- Carries a mower's wheel on its axle, and is the surface on which the gearbox's shaft seal runs.
- Datum: the outer face of the axle's outer bearing, z outward. The hub is clamped between that bearing's inner ring and a washer under an M12 nut.
- Axle: 17 mm, ending in a shoulder at z 29, with a 5 mm key, 25 long, from z 3 to 28 and 2 mm proud.
- Seal: for a 25 mm shaft, z 1 to 8; the gearbox ends at z 8.
- Wheel disc: 4 mm thick from z 23, bore 30 mm, four 9 mm holes on a 70 mm circle.
- Bolt heads in the rim leave 97 mm across.
- Peak torque 63 N·m; 535 N radial at z 25, with 267 N sideways at the tyre's 165 mm radius.
- Mud and water; 2,000 a year.

One turned piece of C45 does all three jobs: nose, flange and pilot.

The nose is ground to 25 mm for the seal and has a 1 mm long lead-in that spares the lip at fitting. Plain C45 would be too soft: it has about 200 HB, and a seal's track in mud needs 55 HRC, about 560 HB, or grit under the lip wears a groove. So before the keyway is broached and the nose ground, the nose is induction-hardened under the seal to at least 55 HRC, 0.8 mm deep. The flange is 88 mm across and 10 mm thick, tapped M8 right through, so the wheel bolts need no nuts behind it. A 29.8 mm pilot centres the wheel. The hub ends at z 31, 2 mm past the axle's shoulder, so that the nut clamps the hub and not the axle. With a plain nut and washer that clamp would not be safe: the nut's face is 16.6 mm across and the bore's mouth 18 mm, so the washer alone would bridge the two, and a standard 2.5 mm one would dish into the bore as the nut is tightened. The nut is therefore an all-metal M12 lock nut with a 26 mm flange, which reaches out over the hub and presses the washer flat on it. The washer stays, since the axle's thread starts only at z 32, 1 mm past the hub. The nut is 14 mm high and so ends at z 31 + 2.5 + 14 = 47.5, within the thread, which ends at z 49.

The key carries 63 N·m / 8.5 mm = 7.4 kN. Over 20 mm of straight flank, 2 mm high, that is 185 MPa, which C45 takes. The broached keyway leaves 1.4 mm of wall at its corners, under the seal's track, so the broach stays 0.6 mm clear of the hard layer. Zinc keeps off rust, with the ground nose, bore and threads masked.

The model, in CadQuery:

```python
"""Hub. z runs outward as in the brief, but the brief's datum, the outer bearing's outer face, is at z 51 here."""

import cadquery as cq

TRACK = 740
RIM_T = 2
DECK_W = 572
BRACKET_T = 8
BIG_BEARING = (17, 40, 12)
SEAL = (25, 35, 7)
OUTER_SEAT_Z = 39
HUB_KEY = (5, 5, 25)
KEY_DEPTHS = {3: (1.8, 1.4), 5: (3, 2.3), 8: (4, 3.3)}  # DIN 6885: in the shaft, in the hub
NOSE_Z = 59
HUB_D, HUB_T, HUB_PCD, HUB_PILOT_D, HUB_END_Z = 88, 10, 70, 30, 82
DRIVE_X = DECK_W / 2 + BRACKET_T
WHEEL_Z = TRACK / 2 - DRIVE_X


def keyway_reach(key, shaft_d):
    return shaft_d / 2 + KEY_DEPTHS[key[0]][1]


def plain_bore(d, z0, z1, lead=0.5):
    """The inside of a hub's half section, from its top to its bottom, with a lead-in at both mouths."""
    return [(d / 2 + lead, z1), (d / 2, z1 - lead), (d / 2, z0 + lead), (d / 2 + lead, z0)]


BIG_FLOOR_Z = OUTER_SEAT_Z + BIG_BEARING[2]
HUB_FACE_Z = WHEEL_Z - RIM_T


def hub_profile(stock=0):
    """From the nose, on which the seal runs, to the rim's pilot; the nose is induction-hardened to 55 HRC, and stock is left on it for grinding."""
    nose, flange, pilot, back = SEAL[0] / 2 + stock, HUB_D / 2, (HUB_PILOT_D - 0.2) / 2, HUB_FACE_Z - HUB_T
    return [(nose - 0.5, BIG_FLOOR_Z), (nose, BIG_FLOOR_Z + 1), (nose, NOSE_Z + 2), (nose + 5, back), (flange - 0.5, back), (flange, back + 0.5),
            (flange, HUB_FACE_Z - 0.5), (flange - 0.5, HUB_FACE_Z), (pilot, HUB_FACE_Z), (pilot, HUB_END_Z - 1), (pilot - 1, HUB_END_Z)]


hub = (
    cq.Workplane("XZ")
    .polyline(hub_profile() + plain_bore(BIG_BEARING[0], BIG_FLOOR_Z, HUB_END_Z))
    .close()
    .revolve(360, (0, 0, 0), (0, 1, 0))
)

keyway = cq.Workplane("XY", origin=(0, 0, BIG_FLOOR_Z)).box(
    keyway_reach(HUB_KEY, BIG_BEARING[0]), HUB_KEY[0], HUB_END_Z - BIG_FLOOR_Z, centered=(False, True, False)
)

# tapped M8
wheel_bolts = (
    cq.Workplane("XY", origin=(0, 0, HUB_FACE_Z - HUB_T))
    .polarArray(HUB_PCD / 2, 45, 360, 4)
    .circle(8 / 2)
    .extrude(HUB_T)
)

result = hub.cut(keyway).cut(wheel_bolts)
```
